A wafer robot's 80 mm column slides 178 mm and turns through the 84 mm bore of its mounting flange, and we need a piece that narrows this opening so that the exhaust below keeps air flowing inwards. It lies on the flange's flat top, which has six M3 threads, 6 mm deep, on a 112 mm circle. It must also hide four screw heads in 11 mm counterbores, whose centres lie up to 84.1 mm from the axis, and a smaller one at radius 50, and leave the deck bolts on the 228.6 mm circle free for a spanner. It carries no load, sits in clean air and is wiped with alcohol. 300 a year.

The opening matters most. The flange leaves 2 mm round the column, an area of 515 mm². A bore of 81 mm leaves 0.5 mm and 126 mm², so the same exhaust draws air through about four times faster, and the column still runs free.

The outermost counterbore ends 84.1 + 5.5 = 89.6 mm from the axis. An outside diameter of 185 mm covers it by 3 mm and stays almost 22 mm inside the bolt circle.

With no load, a flat ring of 5052 sheet will do, cut by laser and anodised black. At 3 mm it is thick enough to sink an M3 countersunk head, 1.9 mm deep, flush with the top. That leaves a smooth face to wipe.

The model, in CadQuery:

```python
"""Gap ring."""

import cadquery as cq

UNC4 = 2.845
CLEAR = {2: 2.4, 2.5: 2.9, UNC4: 3.2, 3: 3.4, 4: 4.5, 5: 5.5, 6: 6.6}
FLAT_HEAD = 2.24  # head of an ISO 10642 screw, in thread diameters
GAP_RING_D, GAP_RING_T, COLUMN_GAP = 185, 3, 0.5
COLUMN_D = 80


def countersink(body, m):
    """For an ISO 10642 head, flush."""
    return body.cskHole(CLEAR[m], FLAT_HEAD * m, 90)


ring = (
    cq.Workplane("XY")
    .circle(GAP_RING_D / 2)
    .circle(COLUMN_D / 2 + COLUMN_GAP)
    .extrude(GAP_RING_T)
    .faces(">Z")
    .workplane(origin=(0, 0, GAP_RING_T))
    .polarArray(112 / 2, 0, 360, 6)
)
ring = countersink(ring, 3)

result = ring
```
